This is the frame of a small servo, between a lid and a bottom cup. Datum: middle of the servo's base, z up, lead end at -x; sizes in mm.

- Seams at z 9.2 and 19.4; outline 31 x 16.5 at the upper one. Four 1.4 screws pass through on 27.7 x 13.2.
- Motor, 12 across with flats at 10: front face at z 18.3, axis x 6.7, boss 4 across. Its pinion, 2.5 across, reaches z 21.05.
- Potentiometer, 9 across: face at z 18.3, axis x -7.8, 1.5 shaft pointing up, one fixing screw.
- Ball bearing 4 x 8 x 2 on that axis from z 21.35, held by its bore, loaded sideways with about 101 N.
- Gear pins: 1.5 at x 0.4, foot at z 17.1; 1.2 at x 7.15, foot at z 21.9.
- First wheel, 10.9 across, at x 0.4 from z 19.25. The second gear's hub, 4.8 inside, turns round the short pin's support up to z 23.75.
- Lead grommet at -x, neck 5.4 wide.
- 50,000 a year.

Every axis of the servo is located here, so I want them all in one piece. At 50,000 a year that is a moulding in glass-filled nylon, cored from both sides of a 1.1 mm deck.

The short pin stands almost over the motor's pinion, so a hollow tower covers the pinion and carries the pin above it. The tower is 4.4 mm across, which leaves 0.2 mm all round inside the turning hub. The first wheel runs in a well, where the deck is 0.8 mm thick.

The bearing sits on a hollow spigot that lets the potentiometer's shaft through. At the foot of its 4.8 mm boss, 101 N x 2.95 mm gives about 28 MPa, before counting the two gussets that brace it along y.

Small crush ribs, 0.03 mm proud, grip the pins, bearing and motor boss, and take up the mould's scatter. Eight more on the upper lip centre the lid.

The part in FreeCAD (millimetres):

```python
"""Middle case."""

import math
import FreeCAD as App
import Part
from FreeCAD import Vector

LENGTH = 31
WIDTH = 16.5
CORNER_R = 1.5
LOWER_SEAM, UPPER_SEAM = 9.2, 19.4
WALL, LID_WALL, ROOF = 1.2, 1.0, 1.1
THIN_ROOF = 0.8  # the deck under the first wheel and the lid over the third
DRAFT = 0.55
PLAY = 0.05  # a side in seats
SLACK = 0.2  # where a part lies between two shells and must not hold them apart
LEAD_IN, SEAT_LEAD_IN = 0.3, 0.2
CRUSH, CRUSH_R = 0.03, 0.25  # ribs in moulded seats: they give, and so grip through the mould's scatter and the nylon's swelling
TONGUE_T, TONGUE_H = 0.5, 0.6  # locates the lower seam
LIP_T, LIP_H, LIP_DRAFT, LIP_RIB_PITCH = 0.9, 0.8, 5, (18, 6)  # locates the upper seam
RIB_T, INNER_R = 0.9, 0.4  # inner ribs, and the fillet where floor meets wall
SCREW_PITCH = (27.7, 13.2)
CLEAR_D = 1.5
PILOT_D = 1.15
POST_R = 1.7
SHIFT = 0.4
FINE_SHIFT = 0.3
# Teeth: module, count, shift
MOTOR_PINION, WHEEL_1 = (0.2, 10, FINE_SHIFT), (0.2, 53, -FINE_SHIFT)
PINION_1, WHEEL_2 = (0.3, 9, SHIFT), (0.3, 36, -SHIFT)
PINION_3, OUTPUT_WHEEL = (0.4, 10, SHIFT), (0.4, 31, -SHIFT)


def centres(pinion, wheel):
    return pinion[0] * (pinion[1] + wheel[1]) / 2


def tip_d(teeth):
    module, count, shift = teeth
    return module * (count + 2 + 2 * shift)


OUTPUT_X = -7.8
CENTRE_X = OUTPUT_X + centres(PINION_3, OUTPUT_WHEEL)
SHORT_X = CENTRE_X + centres(PINION_1, WHEEL_2)
MOTOR_X = CENTRE_X + centres(MOTOR_PINION, WHEEL_1)
TIP_GAP = 0.2
COLLAR_H = 0.1
FACE_GAP, END_FLOAT = 0.4, 0.15  # gears that overlap keep 0.15 between their faces at the ends of their floats
END_PLAY = END_FLOAT / 3  # under, between and over the two gears of the centre pin
DECK_Z = UPPER_SEAM - ROOF
WELL_Z = DECK_Z + THIN_ROOF  # the first wheel runs in a well of the deck
WHEEL_1_W = 1.7
WHEEL_2_W = 1.1
OUTPUT_W = 2.7
WHEEL_1_Z = WELL_Z + COLLAR_H + END_PLAY
WHEEL_2_Z = WHEEL_1_Z + WHEEL_1_W + FACE_GAP
OUTPUT_Z = WHEEL_2_Z + WHEEL_2_W + FACE_GAP
WHEEL_3_Z = OUTPUT_Z + OUTPUT_W + FACE_GAP
HAT_CROWN = 1.8
HAT_H = WHEEL_3_Z - FACE_GAP - WHEEL_2_Z
MOTOR_PINION_W = 1.9
MOTOR_PINION_Z = WHEEL_1_Z + (WHEEL_1_W - MOTOR_PINION_W) / 2
PINION_ROOM_TOP = MOTOR_PINION_Z + MOTOR_PINION_W + LEAD_IN
PINION_2_Z = WHEEL_2_Z + HAT_H - HAT_CROWN
TOWER_TOP = PINION_2_Z - END_PLAY
# Pins: diameter, length, top
CENTRE_PIN, SHORT_PIN = (1.5, 12, 29.1), (1.2, 7, 28.9)
PIN_BOSS_D, COLLAR_D = 3.2, 2.6
TOWER_D, PLINTH_D = 4.4, 6.6
LOWER_BEARING_BORE, LOWER_BEARING_W = 4, 2
RING_T = 0.4
LOWER_BEARING_Z = WHEEL_2_Z
BRACE_L = 6  # gussets of the lower bearing's boss
MOTOR_D = 12
MOTOR_FLATS = 10
MOTOR_BOSS_D = 4
POCKET_DEPTH, POCKET_RIB_PITCH = 5, 4
POT_D = 9
POT_H = 3.6
POT_TAB_W = 6
POT_HOLE_D = 1.9
POT_SEAT_H, POT_BOSS_D, POT_PILOT_L = 2.2, 2.8, 3.5
POT_BOSS_H = POT_H - 2 * PLAY  # short, so that the screw's flange bears on the potentiometer
POT_SCREW_R = 6
POT_SCREW_ANGLE = 35
POT_SCREW_AT = (OUTPUT_X + POT_SCREW_R * math.cos(math.radians(POT_SCREW_ANGLE)), POT_SCREW_R * math.sin(math.radians(POT_SCREW_ANGLE)))
GROMMET_NECK_W = 5.4
NOTCH_H = 2.8  # the closed case squeezes the grommet by an eighth


def lean(height, angle=DRAFT):
    return height * math.tan(math.radians(angle))


def four_corners(corner):
    """A closed outline: arcs through the points of one corner, mirrored to the other three and joined by lines."""
    corners = []
    for sx, sy in ((1, 1), (1, -1), (-1, -1), (-1, 1)):
        points = [Vector(sx * p.x, sy * p.y, p.z) for p in corner]
        if sx * sy < 0:
            points.reverse()
        corners.append(points)
    edges = []
    for i, points in enumerate(corners):
        edges.append(Part.makeLine(corners[i - 1][-1], points[0]))
        for j in range(0, len(points) - 2, 2):
            edges.append(Part.Arc(points[j], points[j + 1], points[j + 2]).toShape())
    return Part.Wire(edges)


def case_outline(z, shrink=0):
    x, y, r = LENGTH / 2 - shrink, WIDTH / 2 - shrink, CORNER_R - shrink
    diagonal = r * math.sqrt(0.5)
    return four_corners([
        Vector(x - r, y, z),
        Vector(x - r + diagonal, y - r + diagonal, z),
        Vector(x, y - r, z),
    ])


def room_outline(z, inset, shrink=0):
    """The case's inside: a rectangle less the four screw posts."""
    x, y = LENGTH / 2 - inset - shrink, WIDTH / 2 - inset - shrink
    post_r = POST_R + shrink
    r = INNER_R + LEAD_IN - shrink
    post = Vector(SCREW_PITCH[0] / 2, SCREW_PITCH[1] / 2, z)
    # Centres of the fillets between the post and the two walls
    a = Vector(post.x - math.sqrt((post_r + r) ** 2 - (y - r - post.y) ** 2), y - r, z)
    b = Vector(x - r, post.y - math.sqrt((post_r + r) ** 2 - (x - r - post.x) ** 2), z)
    to_a, to_b = (a - post).normalize(), (b - post).normalize()
    along_x, along_y = Vector(1, 0, 0), Vector(0, 1, 0)
    return four_corners([
        a + along_y * r,
        a + (along_y - to_a).normalize() * r,
        post + to_a * post_r,
        post + (to_a + to_b).normalize() * post_r,
        post + to_b * post_r,
        b + (along_x - to_b).normalize() * r,
        b + along_x * r,
    ])


def drafted_block(x, y, z, length, width, height, angle=DRAFT):
    """A block centred on x and y that narrows from the level z; a negative height goes down."""
    wires = []
    for level, inset in ((z, 0), (z + height, lean(abs(height), angle))):
        dx, dy = length / 2 - inset, width / 2 - inset
        wires.append(Part.makePolygon([
            Vector(x - dx, y - dy, level),
            Vector(x + dx, y - dy, level),
            Vector(x + dx, y + dy, level),
            Vector(x - dx, y + dy, level),
            Vector(x - dx, y - dy, level),
        ]))
    return Part.makeLoft(wires, True, True)


def crush_ribs(x, z, diameter, height, count=3, side=1):
    """The ribs from the level z up, in a bore (side 1) or on a spigot (side -1)"""
    radius = diameter / 2 + side * (CRUSH_R - CRUSH)
    ribs = []
    for i in range(count):
        angle = 2 * math.pi * i / count
        ribs.append(Part.makeCylinder(CRUSH_R, height, Vector(x + radius * math.cos(angle), radius * math.sin(angle), z)))
    return ribs


flat = MOTOR_FLATS / 2 + PLAY
case_h = UPPER_SEAM - LOWER_SEAM
case = Part.makeLoft([case_outline(UPPER_SEAM), case_outline(LOWER_SEAM, lean(case_h))], True, True)

# Everything from here on lies inside
room = Part.makeLoft([room_outline(LOWER_SEAM, WALL), room_outline(DECK_Z, WALL, lean(DECK_Z - LOWER_SEAM))], True, True)
room = room.makeFillet(INNER_R, [e for e in room.Edges if abs(e.CenterOfMass.z - DECK_Z) < 1e-3])
case = case.cut(room)

# Rebate for the bottom case's tongue, and the grommet's notch
rebate = Part.Face(room_outline(LOWER_SEAM, WALL - TONGUE_T - 2 * PLAY)).extrude(Vector(0, 0, TONGUE_H + SLACK))
rebate = rebate.cut(Part.makeBox(2 * (WALL + LEAD_IN), WIDTH, 2, Vector(-LENGTH / 2 - WALL - LEAD_IN, -WIDTH / 2, LOWER_SEAM - 0.5)))
case = case.cut(rebate)
case = case.cut(Part.makeBox(4 * WALL, GROMMET_NECK_W, NOTCH_H, Vector(-LENGTH / 2 - 2 * WALL, -GROMMET_NECK_W / 2, LOWER_SEAM)))

# Motor pocket: a cross wall at one flat, two ribs at the other and one at each round side
pocket = [drafted_block(MOTOR_X - flat - RIB_T / 2, 0, DECK_Z, RIB_T, WIDTH - WALL, -POCKET_DEPTH)]
flat_rib_l = (LENGTH - WALL) / 2 - MOTOR_X - flat
round_rib_l = (WIDTH - WALL - MOTOR_D) / 2
for side in (-1, 1):
    pocket.append(drafted_block(MOTOR_X + flat + flat_rib_l / 2, side * POCKET_RIB_PITCH / 2, DECK_Z, flat_rib_l, RIB_T, -POCKET_DEPTH))
    pocket.append(drafted_block(MOTOR_X, side * (MOTOR_D / 2 + PLAY + round_rib_l / 2), DECK_Z, RIB_T, round_rib_l, -POCKET_DEPTH))
case = case.fuse(pocket)
pin_boss_h = DECK_Z - (CENTRE_PIN[2] - CENTRE_PIN[1]) + ROOF
pin_boss = Part.makeCylinder(PIN_BOSS_D / 2, pin_boss_h, Vector(CENTRE_X, 0, DECK_Z - pin_boss_h))
pin_boss = pin_boss.cut(Part.makeBox(PIN_BOSS_D, PIN_BOSS_D, pin_boss_h + 2, Vector(MOTOR_X - flat - RIB_T / 2, -PIN_BOSS_D / 2, DECK_Z - pin_boss_h - 1)))
case = case.fuse(pin_boss)

# Potentiometer seat, open where its tab keys it, and the boss for its screw
seat_r = POT_D / 2 + PLAY
seat_at = Vector(OUTPUT_X, 0, DECK_Z - POT_SEAT_H)
seat = Part.makeCylinder(seat_r + RIB_T, POT_SEAT_H, seat_at)
seat = seat.cut(Part.makeCylinder(seat_r, POT_SEAT_H, seat_at))
seat = seat.cut(Part.makeCone(seat_r + LEAD_IN, seat_r, LEAD_IN, seat_at))
seat = seat.cut(Part.makeBox(POT_TAB_W + 2 * PLAY, POT_D, POT_SEAT_H + 2, seat_at + Vector(-POT_TAB_W / 2 - PLAY, -POT_D, -1)))
case = case.fuse(seat)
pot_boss_at = Vector(POT_SCREW_AT[0], POT_SCREW_AT[1], DECK_Z - POT_BOSS_H)
case = case.fuse(Part.makeCone(POT_BOSS_D / 2 - lean(POT_BOSS_H), POT_BOSS_D / 2, POT_BOSS_H, pot_boss_at))
case = case.cut(Part.makeCylinder(PILOT_D / 2, POT_PILOT_L, pot_boss_at))
case = case.cut(Part.makeCone(CLEAR_D / 2, PILOT_D / 2, (CLEAR_D - PILOT_D) / 2, pot_boss_at))

# Tower over the motor pinion for the short pin; the first wheel's well cuts it back
tower_at = Vector(SHORT_X, 0, UPPER_SEAM)
tower_h = TOWER_TOP - UPPER_SEAM
case = case.fuse(Part.makeCylinder(PLINTH_D / 2, WHEEL_2_Z - FACE_GAP - UPPER_SEAM, tower_at))
case = case.fuse(Part.makeCone(TOWER_D / 2, TOWER_D / 2 - lean(tower_h), tower_h, tower_at))
well_r = tip_d(WHEEL_1) / 2 + TIP_GAP
well_h = TOWER_TOP - WELL_Z
case = case.cut(Part.makeCone(well_r - lean(well_h), well_r, well_h, Vector(CENTRE_X, 0, WELL_Z)))

# Room for the motor pinion, and a seat whose ribs centre the motor's boss
motor_at = Vector(MOTOR_X, 0, DECK_Z)
case = case.cut(Part.makeCylinder(MOTOR_BOSS_D / 2, THIN_ROOF, motor_at))
case = case.cut(Part.makeCylinder(tip_d(MOTOR_PINION) / 2 + TIP_GAP, PINION_ROOM_TOP - DECK_Z, motor_at))
case = case.cut(Part.makeCone(MOTOR_BOSS_D / 2 + SEAT_LEAD_IN, MOTOR_BOSS_D / 2, SEAT_LEAD_IN, motor_at))
case = case.fuse(crush_ribs(MOTOR_X, DECK_Z + SEAT_LEAD_IN, MOTOR_BOSS_D, THIN_ROOF - SEAT_LEAD_IN))

# Hollow boss with a ribbed spigot for the lower bearing, braced against the last mesh; thrust collar for the first gear
spigot_top = LOWER_BEARING_Z + LOWER_BEARING_W - 2 * PLAY
root, crest = LOWER_BEARING_BORE / 2, LOWER_BEARING_Z - LEAD_IN
case = case.fuse(Part.makeCylinder(root + RING_T, LOWER_BEARING_Z - UPPER_SEAM, Vector(OUTPUT_X, 0, UPPER_SEAM)))
spigot = Part.makeCylinder(root, spigot_top - LEAD_IN - UPPER_SEAM, Vector(OUTPUT_X, 0, UPPER_SEAM))
spigot = spigot.fuse(Part.makeCone(root, root - LEAD_IN, LEAD_IN, Vector(OUTPUT_X, 0, spigot_top - LEAD_IN)))
case = case.fuse(spigot)
case = case.fuse(crush_ribs(OUTPUT_X, LOWER_BEARING_Z, LOWER_BEARING_BORE, spigot_top - LEAD_IN - LOWER_BEARING_Z, 6, -1))
brace_x = OUTPUT_X - RIB_T / 2
brace = Part.makePolygon([
    Vector(brace_x, -BRACE_L, UPPER_SEAM),
    Vector(brace_x, BRACE_L, UPPER_SEAM),
    Vector(brace_x, root, crest),
    Vector(brace_x, -root, crest),
    Vector(brace_x, -BRACE_L, UPPER_SEAM),
])
case = case.fuse(Part.Face(brace).extrude(Vector(RIB_T, 0, 0)))
case = case.fuse(Part.makeCylinder(COLLAR_D / 2, COLLAR_H, Vector(CENTRE_X, 0, WELL_Z)))

# Lip for the top case; its eight ribs centre the lid, and with it the upper bearing
lip_x = (LENGTH - 2 * (LID_WALL + PLAY) - LIP_T) / 2
lip_y = (WIDTH - 2 * (LID_WALL + PLAY) - LIP_T) / 2
lips = []
for side in (-1, 1):
    lips.append(drafted_block(0, side * lip_y, UPPER_SEAM, SCREW_PITCH[0] - 2 * (POST_R + LEAD_IN), LIP_T, LIP_H, LIP_DRAFT))
    lips.append(drafted_block(side * lip_x, 0, UPPER_SEAM, LIP_T, SCREW_PITCH[1] - 2 * (POST_R + LEAD_IN), LIP_H, LIP_DRAFT))
case = case.fuse(lips)
inset = 2 * (LID_WALL + CRUSH_R - CRUSH)
lip_ribs = []
for pitch_x, pitch_y in ((LIP_RIB_PITCH[0], WIDTH - inset), (LENGTH - inset, LIP_RIB_PITCH[1])):
    for sx in (-1, 1):
        for sy in (-1, 1):
            lip_ribs.append(Part.makeCylinder(CRUSH_R, LIP_H - LEAD_IN, Vector(sx * pitch_x / 2, sy * pitch_y / 2, UPPER_SEAM)))
case = case.fuse(lip_ribs)

# Holes: sensor shaft, ribbed pin seats, case screws
case = case.cut(Part.makeCylinder(POT_HOLE_D / 2, spigot_top - DECK_Z, Vector(OUTPUT_X, 0, DECK_Z)))
for x, pin, mouth in ((CENTRE_X, CENTRE_PIN, WELL_Z + COLLAR_H), (SHORT_X, SHORT_PIN, TOWER_TOP)):
    diameter, length, top = pin
    floor = top - length
    sink_h = SEAT_LEAD_IN / 2 / math.tan(math.radians(60 / 2))
    case = case.cut(Part.makeCylinder(diameter / 2, mouth - floor, Vector(x, 0, floor)))
    case = case.cut(Part.makeCone(diameter / 2, (diameter + SEAT_LEAD_IN) / 2, sink_h, Vector(x, 0, mouth - sink_h)))
    case = case.fuse(crush_ribs(x, floor, diameter, mouth - SEAT_LEAD_IN - floor))
screw_holes = []
for sx in (-1, 1):
    for sy in (-1, 1):
        at = Vector(sx * SCREW_PITCH[0] / 2, sy * SCREW_PITCH[1] / 2, LOWER_SEAM)
        screw_holes.append(Part.makeCone(CLEAR_D / 2, CLEAR_D / 2 + lean(case_h), case_h, at))
case = case.cut(screw_holes)

result = case.removeSplitter()
Part.show(result)
```
